The outlet of a chemical elbow is drawn onto a valve or a second elbow by a nut that lives on it. Distances are from the end face of the mating port's 1-7/16-12 UN male thread, in the tight state.

- The nut goes on over the outlet's mouth, past a 31.6 mm collar. The pipe behind is 30.4 mm.
- A split ring is then fitted, 33.9 mm across and 3 mm long. The nut pulls on its back face, 5.75 mm from the datum on the elbow's side, and must keep it from opening.
- To fit that ring, the nut is pushed back into 29.6 mm of length; outside 39 mm diameter it may reach further. Over the 4.6 mm next to the elbow, a flange on one side leaves it only 22.1 mm off the axis.
- 20.45 mm onto the port, it must press two opposite sprung pips from 20 to 19.6 mm off the axis, with clicks. Their carrier is 38.8 mm across.
- Load 710 N; about 3 N·m by gloved hand or spanner.
- 52 mm across at most.
- Fumes, 120 °C; 10,000 a year.

Three diameters inside do the work. A 31.8 mm hole passes the collar with 0.1 mm a side. A 3.5 mm thick shoulder pulls on the split ring: 710 N over 2π × 17.05 × 3.5 mm is 1.9 MPa in shear. In front of it, a 34.2 mm bore surrounds the ring so closely that it can't open over the collar.

Then come 19.5 mm of thread, which engage the port by 9.1 turns. The body is 28.5 mm long, which fits the space behind the ring's bed. Twelve teeth, 1.2 mm high on a 39.2 mm inside diameter, work the pips; the even number makes both click together.

Outside, eight long ribs alternate with eight lugs, 7.5 mm wide, for a spanner. Their crests reach 46.8 mm, and the slimmer body between them saves resin. The lugs end 8 mm short of the back, so they clear the flange when the nut is pushed back. The long ribs, 22.2 mm off the axis there, pass it thanks to the nut's 0.7 mm of play a side on the pipe.

It is injection moulded in PFA, which stands the fumes. The core unscrews, and the ribs keep the nut from turning with it.

The part in CadQuery (millimetres):

```python
"""Captive nut. Z = 0 is the face that carries the teeth, 19.25 mm onto the port when tight; +Z points to the elbow."""

from math import radians, tan
import cadquery as cq

DRAFT = 0.6
SLOPE = tan(radians(DRAFT))
PLAY = 0.2
ROOT_R = 0.3  # in loaded inside corners
THREAD_R = 36.51 / 2
PITCH = 25.4 / 12
LEAD_IN = 0.5
GAUGE_R = 38.8 / 2
TEETH_BORE_R = GAUGE_R + PLAY  # the teeth pass over the pips' carrier and press the pips inward
TOOTH_DRAFT = 2
BAND_RIB_R = 23.4
CAPTIVE_L, CAPTIVE_R, CAPTIVE_EDGE = 28.5, 21.2, 0.8
CAPTIVE_THREAD_L = 19.5
CAPTIVE_BORE_R, CAPTIVE_HOLE_R, CAPTIVE_SHOULDER = 34.2 / 2, 31.8 / 2, 3.5
CAPTIVE_RIBS, RIB_R, RIB_W = 8, 22.5, 2.2
LUG_L, LUG_R, LUG_W = 20.5, 23, 7.5
CREST_R, CREST_W = BAND_RIB_R, 2
CAPTIVE_TEETH, CAPTIVE_TOOTH_H, CAPTIVE_TOOTH_W, CAPTIVE_TOOTH_R = 12, 1.2, 1.7, 21


def ribs(count, radius, width, length, edge, turn=0):
    """Drafted grip ribs round a nut, with their far ends rounded."""
    ring = (
        cq.Workplane("XZ")
        .polyline([(THREAD_R + 1, 0), (radius, 0), (radius - length * SLOPE, length), (THREAD_R + 1, length)])
        .close()
        .revolve(360, (0, 0, 0), (0, 1, 0))
        .edges(">Z").edges(cq.selectors.RadiusNthSelector(-1))
        .fillet(edge)
    )
    blades = (
        cq.Workplane("XY")
        .polarArray(radius, turn, 360, count)
        .rect(2 * (radius - THREAD_R), width)
        .extrude(length, taper=DRAFT)
    )
    return ring.intersect(blades)


def teeth(count, radius, width, height):
    """The teeth under a nut's face, which press the port's sprung pips."""
    root_r = TEETH_BORE_R - height * tan(radians(TOOTH_DRAFT))
    return (
        cq.Workplane("YX")
        .polarArray(root_r, 90, 360, count)
        .rect(radius - root_r, width, centered=(False, True))
        .extrude(height, taper=TOOTH_DRAFT)
    )


shoulder, run_out = CAPTIVE_L - CAPTIVE_SHOULDER, CAPTIVE_THREAD_L + PITCH / 2

# Inside: hole that passes the stub's collar, shoulder, a bore that keeps the retaining ring shut, 1-7/16-12 thread
nut = (
    cq.Workplane("XZ")
    .polyline([
        (THREAD_R + LEAD_IN, 0), (CAPTIVE_R, 0), (CAPTIVE_R - CAPTIVE_L * SLOPE, CAPTIVE_L),
        (CAPTIVE_HOLE_R, CAPTIVE_L), (CAPTIVE_HOLE_R + CAPTIVE_SHOULDER * SLOPE, shoulder),
        (CAPTIVE_BORE_R - (shoulder - run_out) * SLOPE, shoulder), (CAPTIVE_BORE_R, run_out),
        (THREAD_R, CAPTIVE_THREAD_L), (THREAD_R, LEAD_IN),
    ])
    .close()
    .revolve(360, (0, 0, 0), (0, 1, 0))
)
nut = nut.edges(">Z").edges(cq.selectors.RadiusNthSelector(-1)).fillet(CAPTIVE_EDGE)
nut = (
    nut.edges("%CIRCLE")
    .filter(lambda e: abs(e.Center().z - shoulder) < 0.01)
    .edges(cq.selectors.RadiusNthSelector(-1))
    .fillet(ROOT_R)
)

# Long ribs, and between them short spanner lugs with a crest
nut = (
    nut.union(ribs(CAPTIVE_RIBS, RIB_R, RIB_W, CAPTIVE_L, CAPTIVE_EDGE, turn=180 / CAPTIVE_RIBS))
    .union(ribs(CAPTIVE_RIBS, LUG_R, LUG_W, LUG_L, CAPTIVE_EDGE))
    .union(ribs(CAPTIVE_RIBS, CREST_R, CREST_W, LUG_L, CAPTIVE_EDGE))
    .union(teeth(CAPTIVE_TEETH, CAPTIVE_TOOTH_R, CAPTIVE_TOOTH_W, CAPTIVE_TOOTH_H))
)

result = nut
```
